A freezer door turns on two upright pins. The lower one carries its weight; the upper one, wanted here, only keeps the door upright.

Depths are measured down from the underside of a fixed hinge plate.

- Hinge plate: 5 mm steel with a 6.6 mm hole on the pin's axis. An M6 x 12 screw comes through from above.
- Bush in the door: plastic, bore 12 mm, from 9 to 18 mm deep, with a 20 mm flange on top.
- The door must not hang on or rub against this pin from above.
- Below the bush the door has a pocket that ends 28 mm deep.
- Side load at the bush: 100 N from a shove on the door plus an estimated 40 N from its overhang, 140 N in all.
- The pin has to find the bush during assembly, when the bush is out of sight.
- Damp room air; no repainting or oiling.
- Yearly need: 3,000.

A round part that runs in a plastic bush wants a smooth, rustless journal, so I turn it from 303 stainless, which cuts freely and needs no coating to wear off.

The journal is 11.94 mm, 0.06 mm under the bore. It reaches 24 mm deep, which is 6 mm past the bush and 4 mm short of the pocket's end. A 1 mm chamfer at the tip leads it into the hidden bush.

Above it is a collar, 18 mm wide and 7 mm long. It ends 2 mm over the bush's flange, so the door's weight stays on the lower pin. Its wide top face keeps the pin square to the hinge plate: 140 N at the middle of the bush tips it with 140 x 13.5 = 1890 N·mm, and 1890 / 9 = 210 N of screw tension resists that. An M6 screw gives far more.

The M6 thread is 12 mm deep. The screw uses 7 mm of it after passing the plate, so it clamps before it bottoms.

The part in FreeCAD (millimetres):

```python
"""Top pin."""

import FreeCAD as App
import Part
from FreeCAD import Vector

JOURNAL = 11.94

TOP_PIN = [(JOURNAL / 2 - 1, -24), (JOURNAL / 2, -23), (JOURNAL / 2, -7), (9, -7), (9, 0)]


def turned(*profile):
    points = [Vector(x, 0, z) for x, z in profile]
    face = Part.Face(Part.makePolygon(points + points[:1]))
    return face.revolve(Vector(0, 0, 0), Vector(0, 0, 1), 360)


part = turned((0, 0), (0, -24), *TOP_PIN)
part = part.cut(Part.makeCylinder(6 / 2, 24, Vector(0, 0, -12)))  # M6, 12 deep
part = part.cut(Part.makeCylinder(5 / 2, 32, Vector(0, 0, -16)))

result = part.removeSplitter()
Part.show(result)
```
